- Carries the stop switch at the front of a small walking robot, between the two plates of its body.
- The plates are 2 mm thick with inner faces 29 mm apart. Measured from the panel's centre line, each has two slots of 9.3 × 5.06 mm at ±11 mm.
- Switch: threaded bush 6 mm across and 9 mm long, on the centre line midway between the plates. Its flanged nut is 11.5 mm across and 2.7 mm high.
- Leg leads pass 20 mm to each side of the centre line.
- A hand may push the switch with 20 N.
- The panel goes in while the body is still open, and the second plate closes over it.
- Indoor use; 5 a year.

The plates can trap the panel, so it needs no screws. I laser-cut it from 4.76 mm ABS sheet, which fits the 5.06 mm slots with 0.3 mm of play. Two tabs, 9 mm wide, stand at top and bottom and end flush with the plates' outer faces, 33 mm overall. Their corners are chamfered 0.5 mm, because four tabs have to find their slots while the body is being closed.

Between the tabs the panel is 28.7 mm high, so it never holds the plates apart. Its 35 mm width leaves 2.5 mm to the leads on each side.

The switch sits in a 6.2 mm hole. Panel and nut take 7.5 mm of its 9 mm bush. Eight 2.2 mm holes surround it on an 8 mm grid, clear of the nut's flange. Through the middle row 24.4 mm of width is left, and a 20 N push square to the panel, over the 28.7 mm span, gives 143 N mm / 92 mm³ = 1.6 MPa.

CAD program (CadQuery, mm):

```python
"""Front panel."""

import cadquery as cq

CLEAR = {2: 2.2, 2.5: 2.7, 3: 3.2}
TAB_PLAY, TAB_LEAD_IN = 0.3, 0.5  # across a slot and between shoulders
LUG_Z = 14.5
ABS_T = 4.76
PLATE_T = 2
DECK = LUG_Z + PLATE_T
PANEL_W = 35
PANEL_TAB_X = 11
PANEL_TAB_W = 9
PANEL_GRID = 8
BUSH_HOLE = 6.2
PANEL_HOLES = [(i * PANEL_GRID, j * PANEL_GRID) for i in (-1, 0, 1) for j in (-1, 0, 1) if i or j]

tabs = (
    cq.Workplane("XY")
    .rarray(2 * PANEL_TAB_X, 1, 2, 1)
    .rect(PANEL_TAB_W, 2 * DECK)
    .extrude(ABS_T)
    .edges("|Z")
    .chamfer(TAB_LEAD_IN)
)

panel = (
    cq.Workplane("XY")
    .rect(PANEL_W, 2 * LUG_Z - TAB_PLAY)
    .extrude(ABS_T)
    .union(tabs)
    .faces(">Z")
    .workplane(origin=(0, 0, ABS_T))
    .hole(BUSH_HOLE)
    .pushPoints(PANEL_HOLES)
    .hole(CLEAR[2])
)

result = panel
```
